Two sealed 6206 ball bearings (30 x 62 x 16 mm) carry each wheel axle of a ground robot. They sit in one 61.98 mm bore of an aluminium housing, with 36 mm between their facing sides, and are held by a shoulder at one end and a circlip at the other. This piece keeps their outer rings apart. It may touch neither the bearings' seals nor a 36 mm steel sleeve that turns with the axle between the inner rings. Side loads reach about 465 N in a turn. It is pushed in by hand, and 160 are needed a year.

Length is what matters here. The ring is faced to 36 mm, the same as the sleeve between the inner rings, so that clamping the axle doesn't load the balls against each other. The outside is 61.8 mm, which slides into the 61.98 mm bore by hand. A 55 mm bore keeps the contact out on the outer rings and leaves 9.5 mm round the turning sleeve. The remaining 3.4 mm wall has 624 mm² of section, so 465 N gives less than 1 MPa and steel would only add weight. I choose 6061, which also expands with the aluminium housing. It is turned from bar, with 0.3 mm chamfers so that no burr holds a bearing off its face.

The part in OpenSCAD (millimetres):

```openscad
// Outer spacer.

$fn = 96;

BEARING_W = 16;
INNER_AT = -3;
OUTER_AT = 49;
SPACER_L = OUTER_AT - INNER_AT - BEARING_W;
OUTER_SPACER = [55, 61.8];

// Half the section of a round piece about z, from [diameter, z] points.
module turned(points) {
    rotate_extrude()
        polygon([for (p = points) [p[0] / 2, p[1]]]);
}

// The section of a ring, as points for turned(); edge is its chamfer.
function ring(bore, outside, z0, z1, edge) =
    let (e = 2 * edge) [
        [bore, z0 + edge], [bore + e, z0],
        [outside - e, z0], [outside, z0 + edge],
        [outside, z1 - edge], [outside - e, z1],
        [bore + e, z1], [bore, z1 - edge]
    ];

turned(ring(OUTER_SPACER[0], OUTER_SPACER[1], 0, SPACER_L, 0.3));
```
